We need the piece that keeps a drive pinion on its reducer shaft.

The pinion's outer face is the datum. In it is a round recess, 29 mm in diameter and 7.5 mm deep, with a 0.5 mm radius in its corner. The 20 mm bore opens into the recess floor with a 0.5 mm chamfer. Its keyway, 6 mm wide and reaching 12.8 mm from the axis, cuts through that floor too. The shaft ends 0.5 mm below that floor and has an M6 thread, 16 mm deep. At its other end the pinion rests against a collar on the shaft.

The helical teeth push the pinion along the shaft with up to 500 N, in both directions, thousands of times a day. A fixed face passes only 1 mm in front of the pinion, so nothing may stand out of the recess. Oil drips on the parts. Three go into each robot, 900 a year in all.

The piece must bridge the shaft's end and press on the ring of pinion face around the bore. At 28 mm diameter it drops into the recess with 0.5 mm play all round, but at the floor the corner radius takes up all of that play. Only 0.3 mm off centre, a sharp inner edge would ride up 0.1 mm on the radius and the piece wouldn't lie flat. So that edge has a 0.5 mm chamfer, which clears the radius even when the piece touches the recess's wall. It bears on a ring from 21 to 27 mm, less the keyway, about 210 mm². An M6 screw tightened to some 9 kN puts 43 MPa on it and leaves a wide margin over the 500 N from the teeth.

A thickness of 7.5 mm fills the recess flush. That depth also lets an M6 countersunk head sink fully: the cone takes 3.4 mm, and 4.1 mm of solid steel stays below it to carry the bending. A 20 mm screw then has 12 mm of thread in the shaft.

It is turned complete from C45 bar, with the countersink outward. The outer rim has a 0.5 mm chamfer too.

CAD program (FreeCAD, mm):

```python
"""Pinion washer."""

import FreeCAD as App
import Part
from FreeCAD import Vector

CLEARANCE = {3: 3.4, 4: 4.5, 5: 5.5, 6: 6.6, 8: 9.0, 12: 13.5}
WASHER_D = 28
WASHER_T = 7.5


def turned(profile):
    """Revolves (radius, z) corners about z."""
    points = [Vector(r, 0, z) for r, z in profile]
    face = Part.Face(Part.makePolygon(points + points[:1]))
    return face.revolve(Vector(0, 0, 0), Vector(0, 0, 1), 360)


hole, rim = CLEARANCE[6] / 2, 1.12 * 6
washer = turned([(rim, 0), (WASHER_D / 2 - 0.5, 0), (WASHER_D / 2, 0.5),
                 (WASHER_D / 2, WASHER_T - 0.5), (WASHER_D / 2 - 0.5, WASHER_T),  # clears the radius in the recess's corner
                 (hole, WASHER_T), (hole, rim - hole)])

result = washer
Part.show(result)
```
